- Keeps a toy car's shafts from sliding out sideways: two on each of three shafts, so 120,000 a year.
- Shaft: plain steel, 1.984 to 2.010 mm, ends chamfered. No groove, flat or thread.
- It runs against a flat plastic face, 0.3 mm away. The shaft's hole there opens to as much as 3.1 mm.
- The shortest shaft end stands 5.5 mm out of that face, the longest 20 mm.
- A child pushes it on by hand, either way round.
- Load: light side thrust while the car is pushed about.

With nothing on the shaft to lock to, the collar has to grip by stretching. HDPE allows that: the bore is 1.95 mm, held to 1.895 to 1.960 mm, and the tightest fit strains it by about 6%, which it bears without cracking.

The length is 3.6 mm, so with its 0.3 mm gap it ends 1.6 mm inside the shortest shaft end. I estimate 27 to 77 N to push it on. Bare fingers won't do for that: the shaft comes 1.6 to 16.1 mm through the collar, so a thumb would be pressed onto the shaft's end. The kit must therefore include a pusher, a handle 10 mm across with a hole 2.5 mm wide and 20 mm deep that goes over the shaft, so that the palm can push. Even so, the tightest will be hard for a young child.

Outside it measures 4.6 mm. After the 0.5 mm rounding a flat ring 3.6 mm across is left, enough to bear around a 3.1 mm opening. Both ends have the same 0.3 mm lead-in, so it cannot be fitted wrongly. The mould parts in the middle plane.

The model, in build123d:

```python
"""Collar."""

from build123d import *

press_bore = 1.95  # 0.05 tight on a plain shaft
lead_in = 0.3
collar_d, collar_length, collar_round = 4.6, 3.6, 0.5


def bore(d, bottom, top, lower=0, upper=0):
    """A hole along z, with a lead-in of that size at its lower and its upper end."""
    r = d / 2
    foot = [(r + lower, bottom), (r, bottom + lower)] if lower else [(r, bottom)]
    head = [(r, top - upper), (r + upper, top)] if upper else [(r, top)]
    with BuildPart() as hole:
        with BuildSketch(Plane.XZ):
            Polygon((0, bottom), *foot, *head, (0, top), align=None)
        revolve(axis=Axis.Z)
    return hole.part


def face_edges(part):
    """The edges at a part's lower and upper end, along z."""
    levels = part.edges().group_by(Axis.Z)
    return levels[0] + levels[-1]


with BuildPart() as collar:
    Cylinder(collar_d / 2, collar_length)
    fillet(face_edges(collar), collar_round)
    add(bore(press_bore, -collar_length / 2, collar_length / 2, lead_in, lead_in), mode=Mode.SUBTRACT)

result = collar.part
```
